A narrow column beside a gas cabinet houses a pump, valves and wiring above and behind an airlock. This part closes the column's rear and comes off for service.
- Datum: on the column floor's rear edge, at half its thickness and midway across the column, which is 228 mm wide outside. The floor reaches 114 mm from there to the cabinet's wall, and 104 mm to the side sheet.
- The only edges fit to fix to are acrylic, 10 mm thick: the floor's, centred at 0, and the roof's, centred 590 mm higher.
- The column's one side sheet runs from 26 mm below the datum up to the roof's underside at 585; the roof's top is at 595. The cabinet's wall closes the other side.
- Lets out about 25 W of heat, and up to 50 L/min of nitrogen when the airlock is flushed.
- Besides this panel, about 0.3 m² of the column's 10 mm acrylic passes heat to the room.
- No gas seal and no load; fingers must stay out.
- Room air. 80 needed a year.

With no load and no seal to hold, a plain flat panel is enough. It is 3 mm acrylic, routed from sheet, 228 mm wide and 621 mm high, so it covers the rear edges of the column completely.

Four M4 screws go into the floor and roof edges, 80 mm either side of the middle. The roof's edge is only 10 mm thick, so the upper holes lie 5 mm from the panel's top and keep 2.75 mm of material there. That is thin, and the screws should only be nipped up.

Two rows of seven 8 mm holes, one low and one high, let air rise through, but carry off only a small part of the heat. Together they open 704 mm². The flushing nitrogen leaves at about 1.2 m/s, so no pressure builds up behind the panel. At 8 mm the holes keep fingers out.

Most of the heat leaves through the acrylic. With the air inside 16 K warmer than the room, the draught through the holes is about 0.1 L/s and takes 2 W. The panel and the column's other sheets, 0.43 m² at about 3.4 W/m²K, pass the other 23 W. In a room at 25 °C the pump and valves thus stand in air at about 41 °C, and must be rated for 45 °C.

CAD program (FreeCAD, mm):

```python
"""Column back, lying flat: x runs across and y up.

The brief's datum is at x = 0, y = 85, and the face at z = 3 lies against the column.
"""

from math import cos, radians, sin
import FreeCAD as App
import Part
from FreeCAD import Vector

M4_FREE = 4.5
BOTTOM = 25
TOP = 680
SLOPE = 15
WALL = 10
COLUMN_W, COLUMN_V = 228, 37.5
COLUMN_Z = BOTTOM + COLUMN_V * cos(radians(SLOPE)) - WALL * sin(radians(SLOPE))
LOCK_FLOOR = 90
BACK_T, BACK_SCREWS = 3, [(x, z) for z in (LOCK_FLOOR - WALL / 2, TOP - WALL / 2) for x in (-80, 80)]
VENT_D = 8


def holes(points, d):
    return [Part.makeCylinder(d / 2, BACK_T + 2, Vector(x, y, -1)) for x, y in points]


back = Part.makeBox(COLUMN_W, TOP - COLUMN_Z, BACK_T, Vector(-COLUMN_W / 2, COLUMN_Z, 0))
back = back.makeFillet(3, [e for e in back.Edges if abs(e.Length - BACK_T) < 0.001])
back = back.cut(
    holes(BACK_SCREWS, M4_FREE)
    + holes([(x, z) for x in range(-60, 61, 20) for z in (140, 600)], VENT_D)
)

result = back
Part.show(result)
```
